A toy robot wears this trim piece across its waist. It should look like metal. It carries two printed labels, a name and a number, which must not be rubbed off in play.

- Datum: the bed's face, on the centre line, at the height of two 2.5 mm holes that lie 14 to each side.
- The bed is flat. It is 45 wide from 3.8 below the holes to 16.2 above, where the chest's raised edge begins.
- Below that a flat tongue 18 wide runs down to 15.2 under the holes.
- Beside the bed a band lies 0.4 deeper, out to 26 from the centre, from 3.5 below the holes to 3.7 above.
- The wall behind the bed is 1.6 thick, with 8 free behind it.
- It must not come off in a child's fingers.
- Indoor use; 100,000 a year.

A shallow plate with crisp steps and a gold finish suits moulded ABS, coated afterwards. Its outline follows the bed: 48 wide at the band, 42.6 above, and a 17 wide tab down the tongue.

Two 2.4 pegs, 3 long, enter the 2.5 holes. They pass the 1.6 wall and locate the plate while its cement sets. The gold coat must stay off the back and the pegs, because cement on it would hold no better than the coat does.

The plate is 1.6 thick, stepped to 2.7 behind the name. An oval badge 30 wide stands 0.7 higher, and a 14 × 6 pad for the number stands on the tab. Both are sunk 0.3 inside a 0.7 rim, so floors rub the rim and not the print. Fingers still reach it. A child's fingertip of 6 radius can dip 6 − √(6² − 4²) = 1.5 into the name's hollow, which is 8 high, and 6 − √(6² − 2.2²) = 0.4 into the number's, which is 4.4 high. The rim alone doesn't save the print, so both labels need a hard clear lacquer over them.

The raised places would be thick enough to sink as they cool. Pockets 1.1 deep in the back thin their middles to between 1.4 and 2 mm. The name's pocket starts 0.6 above the badge's lower edge, which leaves 2 mm behind the whole name. If it started 2.6 above that edge, the bar left there would be up to 3.4 thick, twice the plate, and could sink visibly under the gold. The pocket's lowest 2 mm are only 33 wide, to stay within the plate's waist, which is 36.4 wide.

CAD program (CadQuery, mm):

```python
"""Belt plate, drawn where it sits on the robot: x runs across, z up from the floor, and the front looks toward -y.

The seam between the body's front and rear shells is y = 0. The brief's datum lies at (0, -22.6, 76.2)."""

import math
import cadquery as cq

WALL = 1.6
LEAST_DRAFT = 0.6  # degrees, on the pegs
PEG_D = 2.4
LEAD_IN = 0.3  # radius at the pegs' tips
BELT_DEPTH = 22.6
BELT = [(8.5, 64), (8.5, 72.4), (24, 72.4), (24, 79.9), (18.2, 79.9), (18.2, 82), (21.3, 82), (21.3, 91.2)]
BADGE, BADGE_Z, NUMBER_PAD = (30, 19, 4.7), 85.6, (7, 65.2, 71.2)  # badge: width and the half axes of its oval
LABEL_RIM = (0.7, 0.3)  # width and height, round the badge and the number
BELT_PEGS = [(-14, 76.2), (14, 76.2)]


def oblong(u0, u1, v0, v1, r):
    """A rectangle with rounded corners."""
    return (
        cq.Sketch()
        .push([((u0 + u1) / 2, (v0 + v1) / 2)])
        .rect(u1 - u0, v1 - v0)
        .reset()
        .vertices()
        .fillet(r)
    )


def twin(half):
    """An outline from its right half."""
    return half + [(-u, v) for u, v in half[::-1]]


def ahead(depth, z=0):
    """The workplane at a depth ahead of the seam, looking forward."""
    return cq.Workplane("XZ", origin=(0, -depth, z))


def badge(inset=0):
    """The oval with clipped ends on the belt."""
    end, a, b, r = BADGE[0] / 2 - inset, BADGE[1] - inset, BADGE[2] - inset, 1.5 - inset

    # where the corner's arc meets the oval: t along the ellipse, turn round the arc
    t = math.acos(end / a)
    for _ in range(30):
        turn = math.atan2(a * math.sin(t), b * math.cos(t))
        t = math.acos((end - r + r * math.cos(turn)) / a)
    u, v = end - r, b * math.sin(t) - r * math.sin(turn)

    def corner(side, up):
        spots = [
            cq.Vector(side * (u + r * math.cos(q)), up * (v + r * math.sin(q)), 0)
            for q in (0, turn / 2, turn)
        ]
        return cq.Edge.makeThreePointArc(*spots)

    def clipped(side):
        return cq.Edge.makeLine(cq.Vector(side * end, -v, 0), cq.Vector(side * end, v, 0))

    t = math.degrees(t)
    edges = [
        cq.Edge.makeEllipse(a, b, angle1=t, angle2=180 - t),
        corner(-1, 1),
        clipped(-1),
        corner(-1, -1),
        cq.Edge.makeEllipse(a, b, angle1=180 + t, angle2=360 - t),
        corner(1, -1),
        clipped(1),
        corner(1, 1),
    ]
    return cq.Sketch().face(cq.Wire.assembleEdges(edges))


def pocket(u0, u1, v0, v1, r):
    """A drafted pocket in the back of the plate."""
    return ahead(BELT_DEPTH).placeSketch(oblong(u0, u1, v0, v1, r)).extrude(1.1, taper=5)


rim, sunk = LABEL_RIM
half_width, low, high = NUMBER_PAD

plate = (
    ahead(BELT_DEPTH)
    .polyline(twin(BELT[:6]))
    .close()
    .extrude(WALL)
    .edges("|Y")
    .edges("<Z or <X or >X")
    .fillet(1)
)
head = (
    ahead(BELT_DEPTH)
    .polyline(twin([(BELT[4][0], BELT[4][1] + 0.1), *BELT[5:]]))
    .close()
    .extrude(WALL + 1.1)
    .edges("|Y")
    .edges("<X or >X")
    .fillet(0.5)
)
oval = ahead(BELT_DEPTH + WALL + 1.1, BADGE_Z).placeSketch(badge()).extrude(0.7)
number = (
    ahead(BELT_DEPTH + WALL)
    .placeSketch(oblong(-half_width, half_width, low, high, 0.8))
    .extrude(1.2, taper=5)
    .faces("<Y")
    .edges()
    .fillet(0.3)
)
part = plate.union(head).union(oval).union(number)

# the labels' fields, sunk within their rims
part = part.cut(ahead(BELT_DEPTH + WALL + 1.8 - sunk, BADGE_Z).placeSketch(badge(rim)).extrude(sunk))
part = part.cut(
    ahead(BELT_DEPTH + WALL + 1.2 - sunk, (low + high) / 2)
    .rect(2 * (half_width - rim - 0.1), high - low - 2 * (rim + 0.1))
    .extrude(sunk)
)

part = part.cut(pocket(-19.5, 19.5, 83.5, 89.7, 0.8)).cut(pocket(-5.6, 5.6, 66.4, 70, 0.6))
part = part.cut(pocket(-16.5, 16.5, 81.5, 85, 0.8))  # the name's pocket runs on down, within the plate's waist

pegs = (
    cq.Workplane(cq.Plane(origin=(0, -BELT_DEPTH, 0), xDir=(-1, 0, 0), normal=(0, 1, 0)))
    .pushPoints(BELT_PEGS)
    .circle(PEG_D / 2)
    .extrude(3, taper=LEAST_DRAFT)
    .faces(">Y")
    .edges()
    .fillet(LEAD_IN)
)

result = part.union(pegs)
```
